- A cat's hooked tail for the rear of a desk figure. Decoration, but people will grab it.
- Datum: centre of its seat on the flat rear wall; x right as seen from the figure's front, y away from the wall, z up, mm.
- Socket in the wall: 5.2 square, 3.3 deep, upper corner on the −x side cut off by 1.5. Behind it, a floor 1.5 thick with a 2.0 hole, reached from inside.
- The table is at z −8.
- Keep free: a plug body 12.5 x 7 centred at x −11, z 1.1, and fingernail access to a switch at x 11, z 1.25.
- Room: 33 behind the wall, 32 to either side.
- Load: 15 N downwards near the free end.
- Indoors, 3,000 a year, replaceable by a technician.

A tail about 41 long can't run straight back in 33 of room, and the plug takes the left. So it sweeps right, passes behind the switch with a gap for a fingernail, and hooks down to 1.5 above the table.

It is solid ABS, 4.4 to 6.2 thick beyond the root. The worst place is the 5.3 section, 25.3 from the load: 380 Nmm over 14.6 mm³ is 26 MPa, against about 40 for ABS.

The root splits the load. A 5 mm square peg with one cut corner takes the twist and fits one way only; a collar 9 across bears on the wall against bending. A 1.7 x 8 screw from inside pulls the collar tight with 6.2 of thread, point included, so nothing is glued.

The mould opens sideways, with its parting face following the tail's bends, and a slide forms peg and pilot. Such a thick section needs long cooling and may sink a little.

The model, in CadQuery:

```python
"""Tail."""

import math
import cadquery as cq

DRAFT = 0.6
LEAD_IN = 0.3
SLIDE_PLAY = 0.3  # round what slides in
TAIL_ROWS = [((0, 0, 0), 8), ((0.8, 3.4, -0.3), 6.2), ((3.8, 6.8, -1.1), 5.3), ((9, 10, -1.4), 5), ((14.5, 13.4, 0.2), 4.9),
             ((17.1, 15.8, 1.6), 4.6), ((20, 18.4, 2.3), 4.4), ((22.6, 20.8, 1.4), 4.7), ((24, 22.1, -1), 5.1), ((24.1, 22.2, -3.8), 5.4)]
TAIL_END_WAY, TAIL_STEPS = (-0.14, -0.14, -0.98), 28
TAIL_CREASES, CREASE_D = (-0.4, 0.4), 0.5  # inside the hook, measured along it from the tip's centre
TAIL_PEG = 5
TAIL_PEG_L = 3
TAIL_PEG_KEY = 1.5
TAIL_BOSS_FLOOR = 1.5
TAIL_COLLAR = (9, 1.4)
PILOT_D = 1.4
LONG_SCREW = 8
TIP_ROOM = 0.55
X = cq.Vector(1, 0, 0)
Y = cq.Vector(0, 1, 0)
TAIL_PILOTS = [((0, -TAIL_PEG_L, 0), Y, LONG_SCREW - TAIL_BOSS_FLOOR - SLIDE_PLAY + TIP_ROOM)]


def lean(length, angle=DRAFT):
    """How far a drafted face moves over a length."""
    return length * math.tan(math.radians(angle))


def station(spine, point):
    """Share of the spine's length at which it passes through a point."""
    share, step = 0.5, 0.5
    while step > 1e-8:
        tries = [min(max(share + step * k / 10, 0.0), 1.0) for k in range(-10, 11)]
        share = min(tries, key=lambda t: (spine.positionAt(t) - point).Length)
        step /= 5
    return share


def tail_peg():
    """The tail's peg: a square with one corner cut, so that it goes in one way only."""
    h = TAIL_PEG / 2
    return (
        cq.Workplane("XZ")
        .polyline([(-h, -h), (h, -h), (h, h), (-h + TAIL_PEG_KEY, h), (-h, h - TAIL_PEG_KEY)])
        .close()
        .extrude(TAIL_PEG_L)
    )


def pilots(rows):
    """What the pilot holes take away, each with its draft and its lead-in."""
    holes = cq.Workplane("XY")
    for mouth, way, depth in rows:
        mouth = cq.Vector(*mouth)
        holes = holes.add(cq.Solid.makeCone(PILOT_D / 2, PILOT_D / 2 - lean(depth), depth, mouth, way))
        holes = holes.add(cq.Solid.makeCone(PILOT_D / 2 + LEAD_IN, PILOT_D / 2 - LEAD_IN, 2 * LEAD_IN, mouth, way))
    return holes


def make_tail():
    points = [cq.Vector(*p) for p, _ in TAIL_ROWS]
    spine = cq.Edge.makeSpline(points, tangents=[Y, cq.Vector(*TAIL_END_WAY)], scale=False)
    stations = [station(spine, p) for p in points]
    tip_r = TAIL_ROWS[-1][1] / 2

    # Round sections along the middle line, then a dome
    sections, sideways = [], X
    for t in (k / TAIL_STEPS for k in range(TAIL_STEPS + 1)):
        row = min(sum(s <= t for s in stations[1:]), len(stations) - 2)
        share = (t - stations[row]) / (stations[row + 1] - stations[row])
        way = spine.tangentAt(t)
        sideways = (sideways - way * sideways.dot(way)).normalized()
        r = (TAIL_ROWS[row][1] * (1 - share) + TAIL_ROWS[row + 1][1] * share) / 2
        end = cq.Plane(spine.positionAt(t), sideways, way)
        circle = cq.Wire.makeCircle(r, cq.Vector(0, 0, 0), cq.Vector(0, 0, 1))
        sections.append(circle.moved(cq.Location(end)))
    tail = cq.Workplane(obj=cq.Solid.makeLoft(sections))
    tail = tail.union(cq.Workplane(end).sphere(tip_r, angle1=0, angle2=90))

    # Creases on the inside of the hook
    outward = cq.Vector(points[-1].x, points[-1].y, 0).normalized()
    ring = cq.Solid.makeTorus(tip_r + CREASE_D, CREASE_D / 2)
    creases = (
        cq.Workplane(cq.Plane(end.origin, outward - way * outward.dot(way), way))
        .pushPoints([(CREASE_D, 0, along) for along in TAIL_CREASES])
        .eachpoint(lambda loc: ring.moved(loc), True)
    )
    tail = tail.cut(creases)

    # The peg takes the twist, and the collar round it the bending
    tail = tail.union(cq.Workplane("XZ").circle(TAIL_COLLAR[0] / 2).extrude(-TAIL_COLLAR[1]))
    tail = tail.union(tail_peg())
    tail = tail.faces("<Y").edges().chamfer(LEAD_IN)
    return tail.cut(pilots(TAIL_PILOTS))


result = make_tail()
```
